- Link between chest and arm in a life-size manikin: it swivels on the flank and carries the shoulder's hinge.
- Datum: the hinge axis, a 9 mm sleeve. The swivel axis crosses it at right angles.
- Flank: a 2 mm steel plate whose face is 47 mm from the datum. A 58 mm rubber disc lies between, squeezed to 0.9 mm.
- An M8 stud on the swivel axis pulls the joint together with about 545 N.
- The swing ends when an M5 screw head on this part, 20 mm from the swivel axis and on the side away from the hand, meets the end of a slot in the plate.
- Arm: a fork with a 22 mm slot, root 13.8 mm from the datum, and a squeezed rubber washer each side, 25 x 1.2 mm. Toward the flank the arm reaches 41 mm from the datum, however far it is lifted.
- Worst load: 50 N on the hand, 575 mm out, against the swing stop.
- 800 a year.

The stop sets the load: 50 N x 575 mm is 28.8 N m, which at 20 mm puts 1,440 N on the screw. A plastic thread would not last, so the knuckle is aluminium, turned from bar with the tongue milled afterwards.

The flange is 58 mm across, to back the whole rubber disc, and its face lies 46.1 mm from the hinge. At 4.5 mm thick it gives the M5 screw more than five turns of thread, and clears the arm by 0.6 mm, so it can't grow much thicker.

The tongue is 20 mm thick, leaving 1 mm a side for the squeezed washers, and 26 mm wide. Twisted by 28.8 N m, it sees about 13 MPa. Its tip is rounded to clear the root of the fork's slot as the arm lifts.

The stud's M8 thread runs 20 mm deep from the face, through the flange into the tongue, and ends well short of the hinge hole. Tumbling takes off the burrs that would cut the rubber.

The model, in build123d:

```python
"""Knuckle. Swivels on the chest and carries the shoulder's hinge."""

from collections import namedtuple
from build123d import *

FAR = 300
SHOULDER_Y = 197
FLANK_Y = 148
TONGUE = 20
TONGUE_R = 13
SLEEVE_HOLE = 9.2
DISC_D = 58
DISC_GAP = 0.9
STOP_R = 20
STOP_PLATE_T = 2
KNUCKLE_FACE, KNUCKLE_T, STUD_DEPTH = FLANK_Y + STOP_PLATE_T + DISC_GAP - SHOULDER_Y, 4.5, 20
PITCH = {2: 0.4, 3: 0.5, 4: 0.7, 5: 0.8, 6: 1, 8: 1.25}  # ISO 261
HANGING, STANDING = (Align.CENTER, Align.CENTER, Align.MAX), (Align.CENTER, Align.CENTER, Align.MIN)


def slab(x=(-3 * FAR, 3 * FAR), y=(-2 * FAR, 2 * FAR), z=(-2 * FAR, 2 * FAR), wall=0):
    """All that lies between the given planes, less a wall."""
    return Solid.make_box(*(b - a - 2 * wall for a, b in (x, y, z)), Plane((x[0] + wall, y[0] + wall, z[0] + wall)))


def across(width):
    return -width / 2, width / 2


Bore = namedtuple("Bore", "at out d depth tapped blind", defaults=(False, False))
DOWN = (0, 0, -1)


def facing(at, out, x_dir=None):
    """A plane at that point whose Z looks along out."""
    out = Vector(out).normalized()
    x_dir = Vector(x_dir or ((0, 1, 0) if abs(out.X) > 0.9 else (1, 0, 0)))
    return Plane(at, x_dir - out * x_dir.dot(out), out)


def seat(hole, lift=0):
    """Where a screw or washer stands on a hole."""
    return facing(hole.at, hole.out).location * Pos(Z=lift)


def drill(holes, mode=Mode.SUBTRACT):
    """Drills the part that is being built."""
    for hole in holes:
        with Locations(seat(hole)):
            Cylinder(hole.d / 2, hole.depth, align=HANGING, mode=mode)
            if hole.blind:
                Cylinder(tap_drill(hole.d) / 2, hole.depth + 3 * PITCH[hole.d], align=HANGING, mode=mode)


def tap_drill(d):
    return round(d - PITCH[d] + 0.01, 1)


def cross_hole(at, width, d=SLEEVE_HOLE):
    x, _, z = at
    return Bore((x, -width / 2 - 1, z), (0, -1, 0), d, width + 2)


KNUCKLE_HOLES = [cross_hole((0, 0, 0), TONGUE), Bore((STOP_R, 0, KNUCKLE_FACE), DOWN, 5, KNUCKLE_T, True)]

with BuildPart() as knuckle:
    add(slab(across(2 * TONGUE_R), across(TONGUE), (KNUCKLE_FACE, TONGUE_R)))
    fillet(knuckle.edges().filter_by(Axis.Y).group_by(Axis.Z)[-1], TONGUE_R - 1)
    with Locations((0, 0, KNUCKLE_FACE)):
        Cylinder(DISC_D / 2, KNUCKLE_T, align=STANDING)
    drill([*KNUCKLE_HOLES, Bore((0, 0, KNUCKLE_FACE), DOWN, 8, STUD_DEPTH, True, True)])

result = knuckle.part
```
